A robot's gripper has a frame of two aluminium plates, each 15 mm thick, held 60 mm apart. In front, cheeks join them. At the back we need one long member, 1,000 a year.

Zero is the middle of the frame. Three arms of the plates reach back to the member, at 0 and at 258 mm to each side. Each is 80 mm wide and has two 9 mm holes, 24 mm either side of the arm's middle, in the upper and the lower plate alike. Screws come from outside, and nobody can reach between the plates with a spanner.

Hoses and a cable pass down just in front of the member, out to 540 mm from the middle, and it should shield them from knocks. From there the cable runs on at the member's height to a motor's plug, 740 mm from the middle on one side. The outer modules may bend the frame with 260 N m in an emergency stop. Weight counts as payload.

A square tube of 60 × 60 mm fills the gap exactly, so it spaces the plates and closes the frame into a box without further pieces. It is standard 6063-T6 section, sawn to 1,220 mm, which takes it 70 mm past the point where the last cable comes down. That cable's last 130 mm, from the tube's end to the motor's plug, lie open, so they must get a protective sleeve.

The wall is 10 mm thick for the sake of the screws. No nut can be fitted inside, so M8 threads are cut straight into the wall, and 10 mm gives them eight turns. There are six on top and six below, drilled in a jig to match the plates.

Strength is no concern: even if this beam took all 260 N m, 28.9 cm³ would see 9 MPa. It weighs 2,000 mm² × 1,220 mm × 2.7 g/cm³ = 6.6 kg; the same tube in steel would weigh 19. Black powder coating takes the knocks. The threads are masked, and so are the faces on which the arms bear: a coating there would thicken the tube, then settle and slacken the screws.

The model, in CadQuery:

```python
"""Gripper beam. It runs along y, with y = 0 at the frame's middle; its axis lies at x = -150, and z = 0 is the lower plate's upper face."""

import cadquery as cq

FRAME_GAP = 60
BEAM_SECTION, BEAM_HALF, BEAM_X = (60, FRAME_GAP, 10), 610, -150
CROSS_Y = (-258, 258)
FRAME_ARM_Y = (CROSS_Y[0], 0, CROSS_Y[1])
BEAM_SPOTS = [(BEAM_X, y + v) for y in FRAME_ARM_Y for v in (-24, 24)]


def box_tube(section, half, plane):
    w, h, wall = section
    bore = plane.rect(w - 2 * wall, h - 2 * wall).extrude(half, both=True)
    return plane.rect(w, h).extrude(half, both=True).edges("|Y").fillet(2).cut(bore)


def make_gripper_beam():
    beam = box_tube(BEAM_SECTION, BEAM_HALF, cq.Workplane("XZ", origin=(BEAM_X, 0, FRAME_GAP / 2)))
    threads = cq.Workplane("XY").pushPoints(BEAM_SPOTS).circle(8 / 2).extrude(FRAME_GAP)
    return beam.cut(threads)


result = make_gripper_beam()
```
